- Fixed half of a detent that presses a drone's arm against its stops, open and folded, half a turn apart. One in each rear hinge, left and right mirrored: 100,000 a year.
- Datum: the hinge pin's axis, level, 3 mm steel; depth from the hull's face; angles counterclockwise from straight down, seen from outside.
- An acetal cam, 7.2 mm outside and 5 mm bore, is pressed on it with 24 N. It has three teeth, 0.9 mm high, 10° wide at the tip, with flanks of 24°.
- On the right, teeth stand at 90°, 210° and 330° when open, and turn clockwise by 180°.
- The hull has a stepped slot, open downward: 7.5 mm wide to a depth of 1.6, then 5.2 mm wide to 3.0. Its flat roofs lie half a width above the axis.
- Leaving a stop may take about 75 N mm.

After half a turn the three teeth stand midway between their first places. A valley centred straight down, and one 120° to each side, therefore catches a tooth on one flank when open and on the opposite flank when folded. Each valley floor is 58° wide, so at either stop the tooth still rides 6° up the flank and pushes the arm home. The pattern is symmetrical about the vertical, and one piece serves left and right.

I mould it in PA6, which runs well against acetal with grease. The head is 7.2 mm across and 1.5 mm thick; 0.9 mm deep valleys leave 0.6 mm of it above the foot.

The foot has two flats, 5.1 mm apart, which take the torque in the slot. A third flat meets the slot's roof, because the valleys suit one way round only. The bore, 3.14 mm, clears the pin. The seat is bonded in, and its gate lies where the slot is open.

CAD program (build123d, mm):

```python
"""Rear cam seat. The pin's axis is z, with the hull's face at 0 and +z outward; +x points straight down in the drone."""

import math
from build123d import *

CUT = Mode.SUBTRACT
DRAFT = 1.0
PIN_D = 3
CAM_D = 7.2
CAM_BORE = 5
CAM_GAP = 0.1
SEAT_H, SEAT_HEAD, SEAT_FLATS = 3, 1.5, 5.1
TOOTH_H, TOOTH_TIP, TOOTH_FLANK = 0.9, 10, 24  # tip and flank in degrees about the pin: the flank slopes 35 degrees
REAR_TEETH = 3
OVERRUN = 6  # a valley begins this far past each stop, so the cam rides on the flank and presses the arm home
REAR_FOLD = 180


def lean(height, draft=DRAFT):
    return abs(height) * math.tan(math.radians(draft))


def polar(r, angle):
    return r * math.cos(math.radians(angle)), r * math.sin(math.radians(angle))


def oblong(x0, x1, y0, y1, r=0):
    return [(x0, y0, r), (x1, y0, r), (x1, y1, r), (x0, y1, r)]


def centred(w, h, r=0, x=0, y=0):
    return oblong(x - w / 2, x + w / 2, y - h / 2, y + h / 2, r)


def outline(corners, z=0, inset=0):
    """A sketch at height z through corners (x, y, radius), set in all round."""
    points = [Vector(c[0], c[1], z) for c in corners]
    hand = math.copysign(1, sum(a.cross(b).Z for a, b in zip(points, points[1:] + points[:1])))
    bends = []
    for k, corner in enumerate(corners):
        come, go = (points[k] - points[k - 1]).normalized(), (points[(k + 1) % len(points)] - points[k]).normalized()
        turn = math.atan2(come.cross(go).Z, come.dot(go))
        at = points[k] + Vector(0, 0, hand).cross(come + go) * (inset / (1 + come.dot(go)))
        r = max(corner[2] - inset * math.copysign(1, turn * hand), 0.2) if len(corner) > 2 and corner[2] else 0
        run = r * abs(math.tan(turn / 2))
        bends.append((at - come * run, at + (go - come).normalized() * r * (1 / math.cos(turn / 2) - 1), at + go * run) if r else (at,))
    edges = []
    for bend, following in zip(bends, bends[1:] + bends[:1]):
        edges += [Edge.make_three_point_arc(*bend)] if len(bend) > 1 else []
        edges.append(Edge.make_line(bend[-1], following[0]))
    return Face(Wire(edges))


def lofted(*levels, ruled=True):
    """A body through outlines, each given as (corners, z, inset)."""
    return Solid.make_loft([outline(*level).outer_wire() for level in levels], ruled)


def drafted(corners, z0, z1, draft=DRAFT, inset=0):
    """An outline drawn from z0 to z1, narrowing as it goes; a negative draft widens it."""
    return lofted((corners, z0, inset), (corners, z1, inset + lean(z1 - z0, draft)))


def peg(d, z0, z1, draft=DRAFT, at=(0, 0)):
    """A round boss or core pin, d across at z0, narrowing toward z1."""
    plane = Plane((*at, z0), x_dir=(1, 0, 0), z_dir=(0, 0, z1 - z0))
    if not draft:
        return Solid.make_cylinder(d / 2, abs(z1 - z0), plane)
    return Solid.make_cone(d / 2, d / 2 - lean(z1 - z0, draft), abs(z1 - z0), plane)


def brick(x0, x1, y0, y1, z0, z1):
    return Solid.make_box(x1 - x0, y1 - y0, z1 - z0, Plane((x0, y0, z0)))


def double_d(play, z0, z1):
    """The foot of a cam seat: round, with two flats."""
    return (peg(CAM_D + play, z0, z1, 0) & drafted(centred(2 * CAM_D, SEAT_FLATS + play), z0, z1, 0)).solid()


def flanked(tip, inner, outer):
    """A tooth or a valley about +x, tip degrees wide at its tip. Its flanks are helical, so they bear along a line."""
    def level(z):
        half = tip / 2 + TOOTH_FLANK * (z + TOOTH_H) / TOOTH_H
        return [polar(1, -half), polar(10, -half), polar(10, half), polar(1, half)], z
    return (lofted(level(-TOOTH_H), level(CAM_GAP)) & (peg(outer, -2, 2, 0) - peg(inner, -2, 2, 0))).solid()


def cam_seat(teeth, fold):
    """The valleys that hold the arm lie beyond its stops. In half a turn each of three teeth rides over two humps, and dips into a valley halfway."""
    pitch = 360 / teeth
    run = -fold % pitch - 2 * OVERRUN
    with BuildPart() as seat:
        add([peg(CAM_D, -SEAT_HEAD, 0, 0), double_d(0, -SEAT_H, -SEAT_HEAD)])
        with PolarLocations(0, teeth, fold / 2 + OVERRUN + run / 2):
            add(flanked(TOOTH_TIP + run, CAM_BORE - 0.2, CAM_D + 1), mode=CUT)
        Cylinder(PIN_D / 2 + 0.07, 10, mode=CUT)
    return seat.part


# its three valleys suit one way round only, so its foot has a third flat
with BuildPart() as seat:
    add(cam_seat(REAR_TEETH, REAR_FOLD))
    add(brick(-CAM_D, -SEAT_FLATS / 2, -CAM_D, CAM_D, -SEAT_H, -SEAT_HEAD), mode=CUT)

result = seat.part
```
